- Job: anchor for the return spring of a bottle gripper finger; the spring can supply the whole grip.
- Yearly need: 1,200.
- Finger: a 316L lug, 4 mm thick, rounded to a 4 mm radius about a 4.5 mm H7 hole. Datum is the lug's underside on the hole's axis; the hole has a 0.3 mm lead-in there. Both faces can be reached.
- Spring: an eye of 1.2 mm wire, 6.5 mm inside, sits 6.5 mm below the datum and pulls sideways with 93 N. Fitters hook it on and off by hand, and it must not creep along.
- Surroundings: rinse water and chlorinated cleaners, no grease. Water must not get into the joint.

A 6 mm body passes through the 6.5 mm eye and leaves a shoulder on the lug. It hangs 10 mm down. A round-bottomed groove, 1.5 mm wide and 0.7 mm deep, is centred 3.5 mm from the free end and keeps the wire at its level.

The spring bends the spigot with 93 × 6.5 = 605 N mm. At 4.52 mm across, that makes 67 MPa; I allow 120 in annealed 316L. The spigot is 0.02 mm over the hole's size, so it bears through nearly the full 4 mm of the lug.

The post is turned from 316L bar in one cycle, with its spigot a little long. Welding melts that end into a ring of 18 overlapping spots, 5.7 mm across and 0.3 mm high, which closes the hole at the top. A small cone at the spigot's root sits in the lead-in and lets the shoulder seat for its own seal weld.

CAD program (build123d, mm):

```python
"""Spring post. As welded: the spigot's proud end is melted down into the ring bead on the lug."""

from build123d import *

EDGE_BREAK = 0.25
THICK = 4
POST_D = 6
POST_LENGTH = 10
POST_HOLE = 4.5  # H7, takes the post's spigot
GROOVE_W = 1.5
GROOVE_DEPTH = 0.7
GROOVE_FROM_END = 3.5
PRESS = 0.02  # H7/r6: a spigot bears over the plate's whole thickness, and leaves no gap for wash water
ROOT = 0.25  # cone at a spigot's root: it fills the hole's lead-in and lets the shoulder seat
BEAD_D = 5.7
BEAD_W = 1.6  # the post's seam: a ring of overlapping spots, left as welded
BEAD_H = 0.3
BEAD_SPOTS = 18


def spigot_root(stud, hole):
    """The edge between a stud's shoulder and its spigot."""
    return stud.edges().filter_by(GeomType.CIRCLE).sort_by_distance(((hole + PRESS) / 2, 0, 0))[0]


def turned_post(spigot_length):
    """Origin: the shoulder."""
    with BuildPart() as post:
        Cylinder(POST_D / 2, POST_LENGTH, align=(Align.CENTER, Align.CENTER, Align.MAX))
        Cylinder((POST_HOLE + PRESS) / 2, spigot_length, align=(Align.CENTER, Align.CENTER, Align.MIN))
        chamfer(post.edges().sort_by(Axis.Z)[0], EDGE_BREAK)
        chamfer(spigot_root(post, POST_HOLE), ROOT)
        with Locations((0, 0, GROOVE_FROM_END - POST_LENGTH)):
            Torus(POST_D / 2 - GROOVE_DEPTH + GROOVE_W / 2, GROOVE_W / 2, mode=Mode.SUBTRACT)
    return post.part


turned = turned_post(THICK)
with BuildPart() as spot:
    with BuildSketch(Plane.XZ):
        with BuildLine():
            Polyline((0, BEAD_H), (0, 0), (BEAD_W / 2, 0))
            TangentArc((0, BEAD_H), (BEAD_W / 2, 0), tangent=(1, 0))
        make_face()
    revolve(axis=Axis.Z)
with BuildPart() as post:
    add(turned)
    with Locations((0, 0, THICK)), PolarLocations((BEAD_D - BEAD_W) / 2, BEAD_SPOTS):
        add(spot.part)

result = post.part
```
